The plastic end caps on our robot arm's larger joints are held by three countersunk M3 screws, and I'd like these out of sight and out of the mud. Each cap has a round dish in its face, 76 mm across at the bottom and 2.8 mm deep. The screws sit on a 66 mm circle in its floor, in countersinks 6.9 mm wide, with their heads just below the surface.

Design the cover that goes in the dish. It carries no load, must stay below the cap's rim so that nothing catches on it, and has to come off when a fitter opens the joint. Sun and rain reach it. There are three on each arm and 60 arms a year, so 180 pieces.

A flat disc with an adhesive back is enough. It needs no screws of its own, and a fitter peels it off to reach those below, starting at the notch in its edge.

I cut it by laser from 0.8 mm acrylic sheet, which stands sun and rain; no tool is needed for 180 pieces. At 75.4 mm across it has 0.3 mm of play all round in the dish, so it drops in without trimming. The countersinks reach out to 36.5 mm from the centre and the disc to 37.7, which leaves just over 1 mm of bonded edge outside them. Its face lies 2 mm below the cap's rim, protected from knocks.

A plain disc would give the fitter no place to start peeling: its edge is sunk in the dish, and the 0.3 mm gap round it is too narrow for a fingernail or a screwdriver. So it has a half-round notch in its edge, 8 mm wide and 4 mm deep, for a small screwdriver; it is stuck down with the notch midway between two screws, well clear of their countersinks.

The model, in build123d:

```python
"""Large badge."""

from functools import cache
from math import cos, radians, sin
from build123d import *

LOW_HEAD = {3: (5.5, 2, 2), 4: (7, 2.8, 2.5)}
SHOULDER_Z = 147
UPPER_ARM = 427
FOREARM = 357
WRIST_Y = 141
LEAN, HANG, WRIST_RISE = 7.5, 29.5, 46.5  # upper arm from upright, forearm from plumb, J5 above level
SEAM_GAP = 0.5
REBATE_T = 1.5
SEAM_SINK = 0.1
WEB_FRONT = 16
GEAR_SINK = 3
STACK_FRONT = -3.5
SEAT_T = 8
BRAKE_EAR = 3
POST_LOW = 18
POST_HIGH = 15
BOARD_T = 1.6
RING_T = 5
RING_GAP = 1.4
TUBE_TURN = 60
DISH = 2
BADGE_T = 0.8
CAN_D = 2


class Plug:
    """A keyed plug with a latch, and its right-angle socket: width, height, how far the plug stands out; and from the socket's mouth its body, first row of pins and end.
    Its holes in the board come in rows: how far behind the first row of pins, count, pitch, diameter."""

    def __init__(self, what, w, h, out, body, row, end, *rows):
        self.what, self.w, self.h, self.out, self.body, self.row, self.end, self.rows = what, w, h, out, body, row, end, rows
        self.latch, self.latch_w, self.latch_h = (0.3 * out, out + 0.4 * body), 0.4 * h, 1.35 * h


MEGA_FIT = Plug("Mega-Fit 2 x 4, 23 A a contact", 23.5, 12.6, 12, 14.8, 15.9, 22.7, (0, 4, 5.7, 1.8), (5.5, 4, 5.7, 1.8), (-7.3, 2, 17.1, 3))
MICRO_FIT = Plug("Micro-Fit 2 x 5, 7 A a contact", 19.2, 7.4, 8, 9.9, 8.9, 12.5, (0, 5, 3, 1), (3, 5, 3, 1), (-4.3, 2, 7.7, 3))
VH6, VH3 = [Plug(f"JST VH {ways}, 10 A a contact", 3.96 * ways, 8.5, 5, 11, 15, 15.6, (0, ways, 3.96, 1.7)) for ways in (6, 3)]
GH3, GH2 = [Plug(f"JST GH {ways}, 1 A a contact", w, 4.3, 3, 4.1, 4.3, 5) for ways, w in ((3, 7), (2, 5.8))]


class Lane:
    """A plug that lies along the rim, on top of a joint's board; x of its frame points into the plug, from its back.
    Its lead, of diameter d, runs straight and then bends down through a notch. A trunk has two such strands, one on the other."""

    def __init__(self, name, plug, angle, out, aside, d, run=0, strands=1):
        self.name, self.plug, self.d, self.run, self.strands = name, plug, d, run, strands
        self.at = Rot(0, 0, angle) * Pos(out, aside, BOARD_T) * Rot(0, 0, 90)
        self.bend = (2.6 + strands / 2) * d
        below = self.bend - plug.h / 2  # the bend's centre, from the board's top
        self.notch = [run + ((self.bend + s * strands * d / 2) ** 2 - (below - deep) ** 2) ** 0.5 + s for s, deep in ((-1, 0), (1, BOARD_T))]


class Joint:
    """Sizes of one size of joint. Its axis is z, with the output toward +z; its neck points along +x."""

    def __init__(self, **sizes):
        self.sizes, self.lanes, self.tube_seal = sizes, sizes["lanes"], sizes["tube_seal"]
        self.out, self.neck, self.neck_r, self.cap, self.dish_r = [sizes[key] for key in ("out", "neck", "neck_r", "cap", "dish_r")]
        self.gear_screw, self.roller_w, self.spline_w, self.cup_boss = [sizes[key] for key in ("gear_screw", "roller_w", "spline_w", "cup_boss")]
        self.stack, self.winding, self.seam_screw, self.seam_screws = [sizes[key] for key in ("stack", "winding", "seam_screw", "seam_screws")]
        self.mouth = self.out - SEAM_GAP
        self.flange_back = self.out - 7
        self.roller_front = self.flange_back - self.gear_screw + GEAR_SINK - 1
        self.roller_back = self.roller_front - self.roller_w
        self.spline_front = WEB_FRONT + self.spline_w
        self.shaft_tip = self.spline_front - self.tube_seal[2] - 0.5
        self.disc_front = self.roller_back - self.cup_boss
        self.stack_back = STACK_FRONT - self.stack
        self.seat_front = self.stack_back - self.winding - 4
        self.seat_back = self.seat_front - SEAT_T
        self.bearing_front = self.seat_front + 2  # of the rear rotor bearing
        self.board_front = self.seat_back - BRAKE_EAR - POST_LOW
        self.board_back = self.board_front - BOARD_T
        self.shaft_end = self.board_front + RING_GAP
        self.tube_seat = self.shaft_end + RING_T  # of the tube's bearing, clear of the motor ring's set screw
        self.tube_end = self.board_back - RING_GAP - RING_T
        self.retainer_front = self.board_back - POST_HIGH
        self.dish_floor = -self.cap + DISH + BADGE_T
        self.rebate_r = self.neck_r - REBATE_T
        self.seam_seat = self.rebate_r - SEAM_SINK - LOW_HEAD[self.seam_screw][1]
        self.seam_angles = [(k + 0.5) * 360 / self.seam_screws for k in range(self.seam_screws)]
        self.gear_dowel_z = self.spline_front - 1.5 - 4 * self.gear_screw
        self.trunk_d, self.lead_d = self.lanes["neck"].d, self.lanes["motor"].d


LARGE = Joint(
    name="Large", out=68, neck=76, cap=92, r=62, mouth_r=58, neck_r=57, blend=8, seam=-52, slant=18, cap_r=59.5, rim=9, dish_r=38,
    wall=5, spigot=100, seam_screw=4, seam_screws=20, cap_screw_l=12, seal=110, seal_w=6, floor=7, hub_flare=3, flat_x=48,
    spline=85, spline_w=10, spline_pilot=67, cup=63, cup_boss=3, gear_pcd=75, gear_screw=4, gear_screws=16, gear_screw_l=50,  # size 25 gear
    roller=85, roller_w=15, roller_race=63, roller_bore=25, out_pcd=36, out_screw=6, out_screw_l=35, disc=48, disc_t=8, dowel=5, dowel_hole=5.1, dowel_in=5, dowel_l=30, dowel_pcd=39, cup_screw_l=20,
    stator=85, stator_bore=50, stack=25, winding=4, shaft=25, bearing=37, shaft_bore=18, tube=15, tube_bore=12, tube_bearing=21,
    cam_seal=(28, 35, 4), tube_seal=(16, 22, 3), bearing_cap_pcd=50, poles=(2, 1.5), crown=15, slot=7.5,
    seat=106, seat_pcd=96, seat_screw=4, seat_screw_l=16, brake=76, lining=53, post_pcd=66, motor_ring=44.5, output_ring=35, board=106, lead_r=36, lead_angle=88, loop=14,
    lanes={"neck": Lane("Large trunk", MEGA_FIT, 60, 32, -8, 4, 15, 2), "neck signal": Lane("Large signal", GH3, 60, 48, -6, CAN_D),
           "tube": Lane("Large trunk", MEGA_FIT, 180, 32, -8, 4, 0, 2), "tube signal": Lane("Large signal", GH3, 180, 48, -6, CAN_D),
           "motor": Lane("Large motor", VH6, 300, 32.5, -4, 4), "brake": Lane("Large brake", GH2, 108, 47.5, -2, 1.5)})
SMALL = Joint(
    name="Small", out=59, neck=57, cap=82, r=43, mouth_r=40.5, neck_r=39.5, blend=8, seam=-33, slant=26, cap_r=39.5, rim=5, dish_r=29.5,
    wall=4, spigot=66, seam_screw=3, seam_screws=12, cap_screw_l=16, seal=74, seal_w=5, floor=6, hub_flare=0, flat_x=35,
    spline=60, spline_w=6.5, spline_pilot=48, cup=44, cup_boss=2.5, gear_pcd=54, gear_screw=3, gear_screws=12, gear_screw_l=40,  # size 17 gear
    roller=62, roller_w=12, roller_race=44, roller_bore=16, out_pcd=24, out_screw=4, out_screw_l=30, disc=33, disc_t=6, dowel=3, dowel_hole=3.1, dowel_in=3.5, dowel_l=24, dowel_pcd=26, cup_screw_l=16,
    stator=60, stator_bore=36, stack=13, winding=3, shaft=20, bearing=32, shaft_bore=13, tube=10, tube_bore=8, tube_bearing=15,
    cam_seal=(22, 28, 4), tube_seal=(11, 17, 4), bearing_cap_pcd=39, poles=(1.5, 1.28), crown=13.5, slot=4.6,
    seat=75, seat_pcd=68, seat_screw=3, seat_screw_l=14, brake=42, lining=35, post_pcd=50, motor_ring=35, output_ring=30, board=73, lead_r=26, lead_angle=98, loop=10,
    lanes={"neck": Lane("Small trunk", MICRO_FIT, 60, 25.2, -6.5, 2.6, 7, 2), "tube": Lane("Small trunk", MICRO_FIT, 180, 25.2, -6.5, 2.6, 0, 2),
           "motor": Lane("Small motor", VH3, 300, 24, -11, 3), "brake": Lane("Small brake", GH2, 108, 31.7, -2, 1.5)})
WRIST_FEED = Lane("Small trunk", MICRO_FIT, 180, 32, -8, SMALL.trunk_d, 0, 2)
ELBOW_JOINT = Joint(**LARGE.sizes | {"name": "Elbow", "lanes": {key: lane for key, lane in LARGE.lanes.items() if key != "tube signal"} | {"tube": WRIST_FEED}})
LARGE.kinds, SMALL.kinds = [LARGE, LARGE, ELBOW_JOINT], [SMALL] * 3
UPPER_Y = LARGE.out + LARGE.neck  # the upper arm stands this far before J1
FORE_Y = WRIST_Y - SMALL.out - SMALL.neck
ELBOW_DROP = LARGE.neck - FORE_Y  # from the forearm's centre line to its socket's face
FOOT_H = SHOULDER_Z - LARGE.out
DECK_Z = 400
MIN = (Align.CENTER, Align.CENTER, Align.MIN)


def frame(origin, x, z):
    return Plane(origin, x_dir=x, z_dir=z).location


def top(z):
    return Pos(0, 0, z)


def under(z):
    """A face that looks toward -z; x stays."""
    return frame((0, 0, z), (1, 0, 0), (0, 0, -1))


def neck_frame(j):
    return frame((j.neck, 0, 0), (0, 0, 1), (-1, 0, 0))


@cache
def make_badge(j):
    """The self-adhesive disc in the cap's dish; it hides the screws, and is peeled off to reach them."""
    with BuildPart() as badge:
        Cylinder(j.dish_r - 0.3, BADGE_T, align=MIN)
        with Locations((0.3 - j.dish_r, 0)):  # a notch for a screwdriver, midway between two screws
            Cylinder(4, BADGE_T, align=MIN, mode=Mode.SUBTRACT)
    return badge.part


FOOT_SEAM = under(FOOT_H)
ELBOW_SEAM = top(-ELBOW_DROP)


def rising(angle):
    return Vector(cos(radians(angle)), 0, sin(radians(angle)))


Y = Vector(0, 1, 0)
Z = Vector(0, 0, 1)
UP_ARM, DOWN_FORE, WRIST_WAY, TOOL_WAY = rising(90 - LEAN), rising(HANG - 90), rising(WRIST_RISE), rising(WRIST_RISE - 90)
SHOULDER = Vector(0, 0, DECK_Z + SHOULDER_Z)
ELBOW = SHOULDER + UP_ARM * UPPER_ARM
WRIST = ELBOW + DOWN_FORE * FOREARM
HAND = WRIST - Y * WRIST_Y + WRIST_WAY * (SMALL.out + SMALL.neck)
FOOT_AT = top(DECK_Z)
FORE_AT = frame(ELBOW - Y * FORE_Y, DOWN_FORE, Y)
LARGE.housings = [frame(SHOULDER, -Y, -Z), frame(SHOULDER - Y * UPPER_Y, UP_ARM, Y), frame(ELBOW - Y * UPPER_Y, -UP_ARM, Y)]
SMALL.housings = [frame(WRIST - Y * FORE_Y, -DOWN_FORE, -Y), frame(WRIST - Y * WRIST_Y, Y, WRIST_WAY), frame(HAND, -WRIST_WAY, TOOL_WAY)]
LARGE.seams = [FOOT_AT * FOOT_SEAM, *[at * neck_frame(LARGE) for at in LARGE.housings], FORE_AT * ELBOW_SEAM]
SMALL.seams = [*[at * neck_frame(SMALL) for at in SMALL.housings], SMALL.housings[2] * top(SMALL.out)]
LARGE.outputs = [LARGE.seams[k] * top(-LARGE.out) for k in (0, 1, 4)]
SMALL.outputs = [SMALL.seams[k] * top(-SMALL.out) for k in (1, 2, 3)]
for size in (LARGE, SMALL):
    size.boards, size.tubes = [at * under(size.board_front) for at in size.housings], [at * Rot(0, 0, TUBE_TURN) for at in size.housings]

result = make_badge(LARGE)
```
